A ground-driven drum picks spent shotgun hulls, 12 to 22 mm across, out of grass up to 100 mm high, and is made up of identical wheels that turn separately on a fixed 25.4 mm shaft at 18.8 mm pitch. Neighbouring wheels press on each other near the shaft with up to 56 N, while comb fingers 6 mm wide lie between them and rest on both wheels at 104 mm radius, across the joint; the fingers' pivot bosses begin 180 mm from the shaft's centre. Each wheel carries about 4 N from the ground, must hold a hull until the comb lifts it out, and works outdoors from 0 to 50 °C; 92,000 are needed a year.

The wheel has to grip by bending, so hub, spokes, rim and tines are one injection moulding in UV-stabilised HDPE. The hub is 18.8 mm wide and the rim 18.5 mm, so thrust goes through the hubs and true rims stand 0.3 mm apart. A rim that warps by more than that in moulding will rub on its neighbour; if the first mouldings do, the rim must be made narrower, which the 6 mm fingers across the joint allow. The bore is 25.8 mm at its narrowest, which leaves 0.4 mm of play.

Sixty-three tines reach from the 104 mm rim to 165 mm, 15 mm short of the finger bosses. They lean 1.5° to each side in turn, but for one pair of neighbours that lean alike, as their number is odd. Tips of two wheels that lean together stand 10.7 mm apart, under the smallest hull, and the 6 mm finger still passes. A 6 mm root carries a 4.2 mm shank, which strains about 1.8% when a 22 mm hull pushes its tip 5.7 mm aside. A 5 mm ball and a bead 15 mm below the tip keep the hull in. Seven 3 mm spokes match the rim's wall.

CAD program (FreeCAD, mm):

```python
"""Wheel."""

import math
import FreeCAD as App
import Part
from FreeCAD import Vector

DRAFT = 0.75
PITCH = 18.8
TINES, SPOKES = 63, 7
TIP_R, BEAD_R, ROOT_R, RIM_R = 165, 150, 118, 104
BALL_D, NECK_D, SHANK_D, ROOT_D = 5, 3.2, 4.2, 6
TINE = [(TIP_R, BALL_D / 2), (TIP_R - 1.5, BALL_D), (TIP_R - 3.5, BALL_D), (TIP_R - BALL_D, NECK_D),  # the ball at the tip
        (BEAD_R + 2, NECK_D), (BEAD_R, BALL_D), (BEAD_R - 3, SHANK_D), (ROOT_R + 2, SHANK_D), (ROOT_R, ROOT_D), (RIM_R - 1, ROOT_D)]  # radius, diameter
TINE_LEAN = 1.5  # to left and right in turn, so that the tips of two wheels pinch a .410 hull
RIM_W, SPOKE_W, WHEEL_WALL = 18.5, 12, 3
SHAFT_D = 25.4
HUB_D, HUB_BORE = 33, SHAFT_D + 0.4

ORIGIN = Vector(0, 0, 0)
X, Y, Z = Vector(1, 0, 0), Vector(0, 1, 0), Vector(0, 0, 1)


def polygon_face(points):
    """Flat face within a closed outline."""
    return Part.Face(Part.makePolygon(points + points[:1]))


def ring_section(bore, outside, height):
    """Section of a drafted hub that stands on the parting plane."""
    lean = height * math.tan(math.radians(DRAFT))
    return polygon_face([
        Vector(bore / 2, 0, 0), Vector(outside / 2, 0, 0),
        Vector(outside / 2 - lean, 0, height), Vector(bore / 2 + lean, 0, height),
    ])


def make_tine():
    """A thick root, a springy shank, and a bead and a ball between which a hull lodges."""
    points = [(RIM_R - 1, 0), (TIP_R, 0)] + [(r, d / 2) for r, d in TINE]
    return polygon_face([Vector(x, y, 0) for x, y in points]).revolve(ORIGIN, X, 360)


def place_tine(tine, k):
    """Each tine leans out of the wheel's plane from its foot in the rim."""
    leaning = tine.rotated(Vector(RIM_R - 1, 0, 0), Y, TINE_LEAN * (-1) ** k)
    return leaning.rotated(ORIGIN, Z, -90 + k * 360 / TINES)


tine = make_tine()
tines = [place_tine(tine, k) for k in range(TINES)]

inner, outer = HUB_D / 2 - 1, RIM_R - 1
spoke_lean = SPOKE_W / 2 * math.tan(math.radians(DRAFT))
spoke = polygon_face([
    Vector(inner, -WHEEL_WALL / 2, 0), Vector(inner, WHEEL_WALL / 2, 0),
    Vector(inner, WHEEL_WALL / 2 - spoke_lean, SPOKE_W / 2),
    Vector(inner, -WHEEL_WALL / 2 + spoke_lean, SPOKE_W / 2),
]).extrude(Vector(outer - inner, 0, 0))
spokes = [spoke.rotated(ORIGIN, Z, k * 360 / SPOKES) for k in range(SPOKES)]

hub = ring_section(HUB_BORE, HUB_D, PITCH / 2).revolve(ORIGIN, Z, 360)
rim = ring_section(2 * (RIM_R - WHEEL_WALL), 2 * RIM_R, RIM_W / 2).revolve(ORIGIN, Z, 360)
half = hub.multiFuse([rim] + spokes)
wheel = half.fuse(half.mirror(ORIGIN, Z)).removeSplitter()
wheel = wheel.multiFuse(tines).removeSplitter()

result = wheel
Part.show(result)
```
